This pin hangs under the lid of a spin coater, and a spring-loaded bolt catches it when the lid shuts. All heights are below the lid's underside.

An M8 countersunk screw comes down through the lid and reaches 13 mm below it. The pin also has to hold up a plastic skirt that lies against the lid: 9 mm thick there, with a 12.5 mm hole. Lower down the pin enters a socket of 20 mm bore. The socket's rim is at 12 mm, its floor at 55 mm, and its axis is offset 1.8 mm.

The bolt is 8 mm thick and level, with its axis at 36 mm and 1.2 mm to one side of the pin's. Its tip stops 3.5 mm short of the pin's axis, and withdraws by 6 mm. The shutting lid must push it aside unaided. Someone pulling on the locked lid loads the pin with 310 N. Solvents drip on it. 60 a year.

Everything here is round, so the pin is turned from bar. Stainless 303 machines well and stands the drips.

The 12 mm shank takes the M8 thread, 15 mm deep. A 15 mm collar, 9 mm down, clamps the skirt to the lid and ends 1.5 mm above the socket's rim.

For the bolt there is a neck 6 mm thick, from 29 to 40.5 mm down. That leaves 0.5 mm at the bolt's tip, 0.5 mm below it and 3 mm above. The 14 mm head under it overlaps the bolt by 3.5 mm. Its load acts about 5.3 mm off the axis: 78 MPa of bending and 11 MPa of tension in the neck, well within this steel.

Below the head a cone tapers to 4 mm at 30° to the axis. Its tip is narrower than the bolt's reach, so it slips past and wedges the bolt back. It ends 3.8 mm above the socket's floor.

CAD program (OpenSCAD, mm):

```openscad
// Lock pin. The front rim screw holds it under the lid; its collar carries the skirt, and the lock's bolt lies over its head.

$fn = 96;
eps = 0.01;

LEDGE_Z = 288;
GASKET_T = 2;
SKIRT_H = 15;
LID_Z = LEDGE_Z + GASKET_T + SKIRT_H;
LOCK_Z = 269;
BOLT_D = 8;
BOLT_PLAY = 0.5;
LOCK_PIN_D = 12;
LOCK_PIN_THREAD_L = 15;
LOCK_COLLAR_D = 15;
LOCK_COLLAR_T = 1.5;
LOCK_NECK_D = 6;
LOCK_NECK_Z = 276;
LOCK_HEAD_D = 14;
LOCK_HEAD_T = 2;
LOCK_TIP_D = 4;
LOCK_CONE = 30;  // the cone pushes the bolt aside
LOCK_RECESS_H = 6;
PITCH = 1.25;  // M8
TAP_DRILL = 6.8;
DRILL_POINT = 140;

function point_of(drill) = drill / 2 / tan(DRILL_POINT / 2);

// A blind thread down from the origin, drilled three pitches deeper than it is tapped.
module tapped(d, depth, drill, pitch) {
    floor_z = -depth - 3 * pitch;
    rotate_extrude()
        polygon([
            [0, eps], [d / 2, eps], [d / 2, -depth], [drill / 2, -depth],
            [drill / 2, floor_z], [0, floor_z - point_of(drill)]
        ]);
}

r = LOCK_PIN_D / 2;
collar = LOCK_COLLAR_D / 2;
neck = LOCK_NECK_D / 2;
head = LOCK_HEAD_D / 2;
tip = LOCK_TIP_D / 2;
seat = LID_Z - SKIRT_H + LOCK_RECESS_H;
catch = LOCK_Z - BOLT_D / 2 - BOLT_PLAY;
end = catch - LOCK_HEAD_T - (head - tip) / tan(LOCK_CONE);

difference() {
    // The top of the pin, under the lid, is the origin.
    translate([0, 0, -LID_Z])
        rotate_extrude()
            polygon([
                [0, end], [tip, end], [head, catch - LOCK_HEAD_T], [head, catch],
                [neck, catch], [neck, LOCK_NECK_Z], [r, LOCK_NECK_Z],
                [r, seat - LOCK_COLLAR_T], [collar, seat - LOCK_COLLAR_T],
                [collar, seat], [r, seat], [r, LID_Z], [0, LID_Z]
            ]);
    tapped(8, LOCK_PIN_THREAD_L, TAP_DRILL, PITCH);
}
```
